A lift rotor rides on the end of this sliding member, which carries it 200 mm out of its housing before take-off. Positions are in mm from the member's front end.

- Rotor: 61 N across the member, acting 14 ahead of the front end, only when fully out.
- Rotor head: a plug of 12.6 diameter enters 15 deep, held by a 3 mm vertical cross pin at 8.
- Two polymer bushes, 14.05 bore and 12 long, centred at 21 and 69 when in, and at 221 and 269 when out. The front one is open by 9 on the left, for the cable.
- A carriage holds the rear end in a socket 26 deep, starting at 277.
- Four 3.5 mm cable cores run inside from the rear and leave on the left, just behind the plug.
- The rotor should sag as little as possible. Dust gets in.
- Needed: 24 a year.

Fully out, the thrust bends the tube most at the front bush: 61 N x 235 mm = 14.3 N m. Bushes and plug fix the diameters at about 14 and 12.8 mm, so stiffness must come from the material. Steel bends under 3 mm; aluminium would bend three times as far. The stress is 183 MPa, modest for 42CrMo4.

I saw 14 x 0.6 mm tube to 303 mm, which fills the carriage's socket. The outside is ground to 13.96 mm and then hard-chromed, so that it runs in the bushes and resists dust.

The cable leaves through a rounded slot 8 mm wide, from 18 to 44 mm. It starts 3 mm behind the plug. At its far end the thrust's bending is only a quarter of the peak, so the slot can be that wide. Sharp edges could cut the cores' insulation and short the rotor's supply, so they are rounded to a radius of 0.2 mm, inside and out, before the tube is chromed. The pin hole at 8 mm is drilled straight through.

CAD program (build123d, mm):

```python
"""Extension tube. z runs aft from its front end, x to the right and y up; PIVOT_X, EXTENSION_X and WIRE_SLOT are counted from a point 245 ahead of that end, and HEAD_PIN_X from PIVOT_X."""

from build123d import *

PIVOT_X = 231
EXTENSION, EXTENSION_D, EXTENSION_X = (14, 0.6), 13.96, (245, 548)  # steel, as drawn, and ground before it is hard-chromed
WIRE_SLOT = (263, 289)
WIRE_SLOT_W = 8
WIRE_SLOT_BREAK = 0.2  # radius of its edges, inside and out, before chroming
HEAD_PIN_X = 22


def rod(start, end, d):
    start, end = Vector(start), Vector(end)
    return Solid.make_cylinder(d / 2, (end - start).length, Plane(start, z_dir=end - start))


def rod_y(x, y0, y1, z, d):
    return rod((x, y0, z), (x, y1, z), d)


def sleeve(bore, outside, length):
    with BuildPart() as part:
        with BuildSketch():
            Circle(outside / 2)
            Circle(bore / 2, mode=Mode.SUBTRACT)
        extrude(amount=length)
    return part.part


front, rear = EXTENSION_X
with BuildPart() as part:
    add(sleeve(EXTENSION[0] - 2 * EXTENSION[1], EXTENSION_D, rear - front))
    add(rod_y(0, -10, 10, PIVOT_X + HEAD_PIN_X - front, 3), mode=Mode.SUBTRACT)
    with BuildSketch(Plane.YZ):
        with Locations((0, sum(WIRE_SLOT) / 2 - front)):
            SlotOverall(WIRE_SLOT[1] - WIRE_SLOT[0], WIRE_SLOT_W, rotation=90)
    extrude(amount=-EXTENSION[0], mode=Mode.SUBTRACT)
    # the slot's two rims, without the short edges across the wall
    fillet([edge for edge in part.edges() if WIRE_SLOT[0] - 1 < edge.center().Z + front < WIRE_SLOT[1] + 1 and edge.length > 1], WIRE_SLOT_BREAK)

result = part.part
```
